Please design the sheet for the stator stack of a joint servo motor. All sizes are from the motor axis.
- The stack is 40 mm long and sits in an aluminium frame bored 130 mm (-0.04/0), which is heated for assembly. At 130 °C the frame grows 0.14 mm more than the steel and must still grip.
- A 3 mm pin through the frame reaches in to 62.7 mm from the axis and keys the stack.
- The rotor inside has eight poles, is 81.2 mm across and turns at up to 3,000 rpm.
- Twelve coils, one to a tooth, have 152 turns of 0.56 mm wire behind 0.25 mm paper. A 2 mm needle lays them from the bore.
- A moulded cap on each tooth end has a 2.4 mm stud, 59 mm from the axis.
- Peak torque on the stack is 16 N m.

We need 320,000 sheets a year.

Four pole pairs at 50 turns a second reverse the flux at 200 Hz, so the stack is built from thin sheets: 0.5 mm electrical steel. At 320,000 a year a progressive die pays, and it can punch a whole ring, which keeps the bore round without joints.

The bore is 82 mm, 0.4 clear of the rotor. Slot openings of 2.8 mm pass the needle. The teeth are 11 mm wide. The yoke is 6.1 where the slots are deepest, a little over half a tooth, because a tooth's flux parts to both sides.

The outside is 130.22 ±0.06 mm. At least 0.16 of interference is left cold and 0.02 hot, so the pin is needed as well. Twelve grooves, 3.2 wide and 2.7 deep, keep the weld seams below the outside; one of them takes the pin. They lie behind the teeth, where the flux parts. Holes of 2.5 mm take the studs.

The part in build123d (millimetres):

```python
"""Stator lamination."""

from math import asin, atan2, cos, degrees, hypot, radians, sin, tan
from build123d import *

STATOR_D, STATOR_BORE, STATOR_SHRINK = 130, 82, 0.22  # 0.16 at least; put into a frame at 180 C, and a frame at 130 C takes back 0.14
LAMINATION_T = 0.5
TEETH, TOOTH_W, SLOT_OPENING = 12, 11, 2.8  # the opening passes a winding needle of 2
SHOE_X, SHOE_TIP_R, YOKE_X = 44, 42.4, 57  # along a tooth
NOTCH_W, NOTCH_DEPTH, NOTCH_R = 3.2, 2.6, 0.3  # weld grooves; one takes the stator pin
STUD_X = 59
STUD_HOLE_D = 2.5


def slope(angle):
    return tan(radians(angle))


def polar(r, angle):
    return r * cos(radians(angle)), r * sin(radians(angle))


def outline(points, plane=Plane.XZ):
    """A closed section. A corner (u, v, "R", size) is rounded and (u, v, "C", size) is chamfered."""
    with BuildSketch() as section:
        with BuildLine():
            Polyline(*[p[:2] for p in points], close=True)
        make_face()
        for u, v, kind, size in (p for p in points if len(p) == 4):
            corner = section.vertices().sort_by_distance((u, v, 0))[0]
            fillet(corner, size) if kind == "R" else chamfer(corner, size)
    return plane * section.sketch


def slot_points():
    """One slot's edge, from the bore out to the yoke and back, between the teeth at 0 and 30 degrees."""
    middle = 180 / TEETH
    lips = [polar(r, middle - degrees(asin(SLOT_OPENING / 2 / r))) for r in (STATOR_BORE / 2, SHOE_TIP_R)]
    side = [*lips, (SHOE_X, TOOTH_W / 2), (YOKE_X, TOOTH_W / 2)]
    other = [polar(hypot(x, y), 2 * middle - degrees(atan2(y, x))) for x, y in reversed(side)]
    return [*side, (YOKE_X, YOKE_X * slope(middle)), *other]


slot = outline([polar(STATOR_BORE / 2 - 1, 180 / TEETH), *slot_points()], Plane.XY)
with BuildPart() as lamination:
    with BuildSketch():
        Circle((STATOR_D + STATOR_SHRINK) / 2)
        Circle(STATOR_BORE / 2, mode=Mode.SUBTRACT)
        with PolarLocations(0, TEETH):
            add(slot, mode=Mode.SUBTRACT)
        with PolarLocations(STATOR_D / 2, TEETH):
            RectangleRounded(2 * NOTCH_DEPTH, NOTCH_W, NOTCH_R, mode=Mode.SUBTRACT)
        with PolarLocations(STUD_X, TEETH):
            Circle(STUD_HOLE_D / 2, mode=Mode.SUBTRACT)
    extrude(amount=LAMINATION_T)

result = lamination.part
```
